On the shaft of a miniature 6 V motor sits the first gear of a servo's train, turning at up to 29,000 rpm and passing on 2.5 mN m at stall. Heights count from the motor's front face: a nose ends at 0.8 mm, the 1 mm steel shaft ends at 3.1 mm and has ten knurl ridges, 1.06 mm across, from 1.3 to 2.8 mm, and a ceiling lies at 3.3 mm. The mating plastic wheel has 19 teeth, module 0.3, 25° pressure angle and a profile shift of −0.42; it stands 3.93 mm away and spans 2.1 to 3.1 mm. Motor and gear are fitted together through a 3.12 mm hole, gear first. We build 30,000 servos a year, with one such gear in each.

The 3.12 mm hole limits the tooth count. Seven teeth with a shift of +0.42 measure 2.87 mm over the tips and pass; eight with a shift of 0.35 would measure 3.15 mm and would not. At 25° seven teeth need a shift of at least 0.375 to escape undercut, so 0.42 is safe. It also leaves 0.3 mm of metal between root and bore.

I turn the blank from free-cutting brass and hob the teeth. Brass is softer than the shaft, so the knurl bites 0.03 mm a side into a plain 1.0 mm bore, with no glue or key. The gear is 2 mm long, though the wheel is only 1 mm wide, so that it covers the whole knurl. The leading ends of the teeth have a 0.15 mm chamfer to slide into mesh, and both bore mouths are chamfered for the press.

The part in CadQuery (millimetres):

```python
"""Motor pinion. z = 0 is its end away from the motor, 3.1 from the motor's front face, and z runs back toward the motor."""

import math
import cadquery as cq

BLEND = 0.15


class Gear:
    """Involute spur teeth, 2.25 modules deep. 25 degrees helps to keep so small a pinion free of undercut."""

    def __init__(
        self,
        module,
        teeth,
        shift,
        topping=0,  # off the tip radius, to leave a land of about a fifth of a module
        backlash=0.01,
        pressure_angle=25,
    ):
        self.module = module
        self.teeth = teeth
        self.shift = shift
        self.topping = topping
        self.backlash = backlash
        self.pressure_angle = pressure_angle

    @property
    def pitch_r(self):
        return self.module * self.teeth / 2

    @property
    def tip_r(self):
        return self.pitch_r + self.module * (1 + self.shift) - self.topping

    @property
    def root_r(self):
        return self.pitch_r - self.module * (1.25 - self.shift)


MODULE = 0.3
MOTOR_PINION = Gear(MODULE, 7, 0.42, 0.04)
BORE_EDGE = 0.08
MOTOR_SHAFT_D = 1
MOTOR_PINION_W = 2


def polar(r, degrees):
    return r * math.cos(math.radians(degrees)), r * math.sin(math.radians(degrees))


def turned(profile):
    """The solid that a profile of (radius, z) corners sweeps about the z axis."""
    return cq.Workplane("XZ").polyline(profile).close().revolve(360, (0, 0, 0), (0, 1, 0))


def socket(d, z0, z1, lead_in):
    """A hole from its chamfered mouth at z0 to its floor at z1."""
    way = math.copysign(lead_in, z1 - z0)
    return turned([(0, z0), (d / 2 + lead_in, z0), (d / 2, z0 + way), (d / 2, z1), (0, z1)])


def toothed(gear):
    """The outline of a gear, with a tooth on +x. The roots are round."""
    root_r, tip_r = gear.root_r, gear.tip_r
    pressure = math.radians(gear.pressure_angle)
    base_r = gear.pitch_r * math.cos(pressure)
    thickness = gear.module * (math.pi / 2 + 2 * gear.shift * math.tan(pressure)) - gear.backlash

    def half_angle(r):
        roll = math.acos(min(base_r / r, 1))
        return math.degrees(thickness / (2 * gear.pitch_r) + math.tan(pressure) - pressure - math.tan(roll) + roll)

    foot_r = root_r + gear.module / 4
    radii = [foot_r + (tip_r - foot_r) * k / 5 for k in range(6)]
    step = 360 / gear.teeth
    outline = cq.Workplane("XY").moveTo(*polar(foot_r, -half_angle(foot_r)))
    for middle in (k * step for k in range(gear.teeth)):
        rising = [polar(r, middle - half_angle(r)) for r in radii]
        falling = [polar(r, middle + half_angle(r)) for r in reversed(radii)]
        outline = (
            outline.spline(rising[1:], includeCurrent=True)
            .threePointArc(polar(tip_r, middle), falling[0])
            .spline(falling[1:], includeCurrent=True)
            .threePointArc(polar(root_r, middle + step / 2), polar(foot_r, middle + step - half_angle(foot_r)))
        )
    return outline.close()


def pinion_blank(gear, bore, length):
    """Teeth from z = 0, where they are chamfered to slide into mesh; the bore has a lead-in at each end."""
    blank = toothed(gear).extrude(length)
    blank = blank.cut(turned([(gear.tip_r - BLEND, 0), (gear.tip_r + BLEND, 0), (gear.tip_r + BLEND, 2 * BLEND)]))
    for z in (0, length):
        blank = blank.cut(socket(bore, z, length / 2, BORE_EDGE), clean=False)
    return blank


result = pinion_blank(MOTOR_PINION, MOTOR_SHAFT_D, MOTOR_PINION_W)
```
